A table stands on two side frames whose flat inner faces are 1032 mm apart. We need the member that ties their lower rear corners together, 600 a year.

Measure from the floor and from the table's rear face. Two M8 screws come through each frame, 15 mm forward of the rear face and 27 and 47 mm up. They will thread into a tapped plate, cut to suit your part and welded to each end of it. A 6.5 mm mains cord has to pass underneath on the floor. A cable duct on one leg begins 65 mm up, so stay below that.

The worst load is a 200 N sideways shove at the table's top, 0.9 m up. Allow for your part taking all of it, 90 N·m at each end in the upright plane. Indoor use, wet floor cleaning.

The load is bending in the upright plane, so a rectangular tube standing on edge suits it: 50 mm high, 30 mm deep, 1.5 mm wall, in S235. Its section modulus that way, rounded corners included, is about 3,080 mm³, so 90 N·m gives 29 MPa, far below the 235 MPa yield.

Centred on the screws, the tube runs from 12 to 62 mm above the floor. The cord passes below, and 3 mm remains under the duct. The bore of 47 x 27 mm has room for an end plate with both screws one above the other.

The tube is sawn square to 1032 mm, the full distance between the frames, so that its ends bear flat on them. It has no holes of its own; the plates carry the threads. It is powder coated after the plates are welded in.

The model, in CadQuery:

```python
"""Crossbar, centred on the origin: x along the tube, y up, z forward.

In the table the origin is 37 mm above the floor and 15 mm forward of the rear face.
"""

import cadquery as cq

WIDTH = 1092
TUBE_W, TUBE_H, TUBE_R = 50, 30, 2
TUBE_WALL = 1.5
SPAN = WIDTH - 2 * TUBE_H


def tube_section():
    inner = (
        cq.Sketch()
        .rect(TUBE_W - 2 * TUBE_WALL, TUBE_H - 2 * TUBE_WALL)
        .vertices()
        .fillet(TUBE_R - TUBE_WALL)
        .reset()
    )
    return (
        cq.Sketch()
        .rect(TUBE_W, TUBE_H)
        .vertices()
        .fillet(TUBE_R)
        .reset()
        .face(inner, mode="s")
    )


result = cq.Workplane("YZ").placeSketch(tube_section()).extrude(SPAN / 2, both=True)
```
